- Anchors the screws of a door stay, a slotted steel arm that stops a cabinet door at 105°. Each of two doors has one anchor on its back and one on the cabinet, above the doorway. All these surfaces are polypropylene.
- Each anchor takes a shoulder screw with an M8 thread 20 mm long, whose first 2.5 mm under the shoulder are relieved, and a 24 mm washer between anchor and arm.
- On the door, the screw's axis is upright, 15 mm behind the door's back.
- On the cabinet, the screw points up. Its washer seats 25 mm below the ceiling, and its axis is 21 mm behind the shut door's back.
- With the door shut, the two axes are 64 mm apart along the door.
- A hand pushing the open door with 100 N at its pull loads the stay with 100 x 472 / 93 = about 500 N: 420 N along the shut door and 270 N across it. The arm's middle lies 29 mm below the ceiling.
- Solvent vapour. 120 a year.

The same block can serve both places if its sizes suit each in turn, so I make one piece of 50 x 30 x 25 mm with an M8 thread through its middle. On the door it is welded by a long side, and half its 30 mm depth puts the screw 15 mm from the door. On the cabinet it is welded by its top, and its 25 mm height brings the washer to the right level.

The 30 mm depth also gives the 24 mm washer a full seat, and leaves 6 mm between the cabinet's block and the shut door. The 50 mm length leaves 14 mm between the two blocks.

Polypropylene is the material because it welds to door and cabinet. At the foot of the cabinet's block the stress is 420 x 29 / 12,500 + 270 x 29 / 7,500 = 2.0 MPa, against about 30 MPa at yield. The worst stress is at the mouth of its thread. The arm pulls on the screw 4 mm off the block, and so 6.5 mm from the 17.5 mm of thread that bear: 500 / (8 x 17.5) x (4 + 6 x 6.5 / 17.5) = 22 MPa, if the shoulder's seat takes no share. That is still below yield, but with far less in hand. The thread is longer than the screw's 20 mm, so the screw can't bottom.

The blocks are routed from sheet and tapped in a jig.

The model, in build123d:

```python
"""Stay block. One is welded to each door, one to the cabinet's ceiling. z = 0 is the washer's seat, which looks up on the door and down on the cabinet."""

from build123d import *

STAY_BLOCK = (50, 30, 25)
STAY_THREAD = 8
ON_BASE = (Align.CENTER, Align.CENTER, Align.MIN)


def holes(points, d, z0, z1):
    with Locations(*[(x, y, z0) for x, y in points]):
        Cylinder(d / 2, z1 - z0, align=ON_BASE, mode=Mode.SUBTRACT)


def pad(w, h, z0, z1, points=((0, 0),), r=0, mode=Mode.ADD):
    with BuildSketch(Plane.XY.offset(z0)) as outline:
        with Locations(*points):
            RectangleRounded(w, h, r) if r else Rectangle(w, h)
    extrude(outline.sketch, z1 - z0, mode=mode)


with BuildPart() as p:
    pad(*STAY_BLOCK[:2], -STAY_BLOCK[2], 0)
    holes([(0, 0)], STAY_THREAD, -STAY_BLOCK[2], 0)  # M8

result = p.part
```
